Two stub aerials for the radio link of a tracked carrier need a mount at the tail, on the top edge of an 8 mm steel plate that stands against the hull. Each aerial has a 28 mm base, stands 32 mm high and is held by an M10 stud and a nut from below; its 3 mm coaxial cable leaves a gland 28 mm below the plate's top edge, 22 mm from the middle on its side, and 12 mm behind the plate's rear face. Modules pass 40 mm above the plate's top edge, there are 90 mm of room to the rear, a hand may lean on the mount with 100 N, it gets wet, and 60 are needed a year.

The height decides most of this part. Between plate and module there are 40 mm, and the aerials take 32, so the mount is a flat 3 mm sheet of S235, laser-cut and welded on top of the plate. That leaves 5 mm free above the aerials.

It covers 7 mm of the plate's 8 mm edge, which keeps its front edge 1 mm off the hull.

The aerials stand straight behind their glands, 44 mm apart, with 10.3 mm holes for the studs. They are 36 mm behind the plate, so each cable has 24 mm to turn upward after its gland.

The sheet reaches 16 mm beyond the holes' centres to the sides and the rear, which supports the whole 28 mm base. The rear corners are rounded to 12 mm, as people reach past them.

A hand's 100 N on the rear edge, 52 mm from the plate, bends the 76 mm wide sheet with 46 MPa.

The part in FreeCAD (millimetres):

```python
"""Aerial shelf. z = 0 lies on the plate's top edge; y = 0 is the line through the aerials, 36 behind the plate's rear face, and y points to the rear.

REAR_Y, the hull's face that the plate stands against, and AERIAL_Y are measured from the carrier's middle.
"""

import FreeCAD as App
import Part
from FreeCAD import Vector

SIDES = (1, -1)  # left, right
SHEET = 3
REAR_Y = 502
AERIAL_X = 22
AERIAL_Y = 546

x0, x1 = -AERIAL_X - 16, AERIAL_X + 16
y0, y1 = REAR_Y + 1 - AERIAL_Y, 16

shelf = Part.makeBox(x1 - x0, y1 - y0, SHEET, Vector(x0, y0, 0))
corners = [e for e in shelf.Edges if e.CenterOfMass.y > y1 - 0.01 and abs(e.CenterOfMass.x) > x1 - 0.01]
shelf = shelf.makeFillet(12, corners)

for s in SIDES:
    shelf = shelf.cut(Part.makeCylinder(10.3 / 2, SHEET, Vector(s * AERIAL_X, 0, 0)))

result = shelf
Part.show(result)
```
